Oil caught by a vacuum pump's exhaust filter has to go back into the pumping chamber. A vacuum there draws it in, and this jet meters the way, since air comes along with the oil. After a stop the same jet lets air into the chamber, which ends the flow of oil from another feed, so it may not be shut off.

It sits in the pump body's side face. From that face inward there is a 12 mm counterbore, 5 mm deep, then an M8 thread 11 mm deep, then a 6.8 mm drilling to the chamber. A gasket with a 9 mm hole lies on the face, and nothing may touch it.

The pressure difference is up to 1 bar, and the oil is hot. A service engineer must be able to take the jet out with a plain screwdriver and clean it. One per pump, 3,000 a year.

The hole's size is a compromise between air let in while running and quick venting after a stop. At 0.4 mm it passes about 200 m/s × 0.126 mm² = 25 cm³ of room air a second. A 0.8 mm hole would let in four times as much, all of which the pump must push out again.

So small a drill cannot go far. A 3 mm bore comes in from the head and leaves only about 1.5 mm of fine hole at the tip, less than four diameters. Drilled right through the 12 mm jet, it would be thirty.

Free-cutting brass C360 gives short chips at that size and does not rust. The jet is turned from bar, then slotted.

The 11 mm head seats on the counterbore's floor, so oil and air cannot slip past by the thread. It is 4 mm high and stays 1 mm below the gasket. The 1.5 mm slot takes the screwdriver.

The model, in CadQuery:

```python
"""Oil jet. Its origin is under the head, on the counterbore's floor, 5 mm inside the body's face; z points out of the body."""

import math
import cadquery as cq


def slope(angle):
    return math.tan(math.radians(angle))


JET_HEAD_D, JET_HEAD, JET_L, JET_BORE, JET_ORIFICE, JET_SLOT = 11, 4, 8, 3, 0.4, 1.5


def screw_end(d, pitch, length):
    """A thread under z = 0, from its chamfered tip to its relief."""
    r, root, relief = d / 2, d / 2 - 0.8 * pitch, math.ceil(2 * pitch)
    return [(root, -length), (r, 0.8 * pitch - length), (r, -relief), (root, -relief), (root, 0)]


JET_PROFILE = [*screw_end(8, 1.25, JET_L), (JET_HEAD_D / 2, 0), (JET_HEAD_D / 2, JET_HEAD)]
JET_LAND = 2 - JET_L

slot = (
    cq.Workplane("XY", origin=(0, 0, JET_HEAD - JET_SLOT))
    .rect(2 * JET_HEAD_D, JET_SLOT)
    .extrude(JET_SLOT)
)

result = (
    cq.Workplane("XZ")
    .polyline([(JET_ORIFICE / 2, -JET_L), *JET_PROFILE, (JET_BORE / 2, JET_HEAD), (JET_BORE / 2, JET_LAND),
               (JET_ORIFICE / 2, JET_LAND - (JET_BORE - JET_ORIFICE) / 2 * slope(20))])
    .close()
    .revolve(360, (0, 0, 0), (0, 1, 0))
    .cut(slot)
)
```
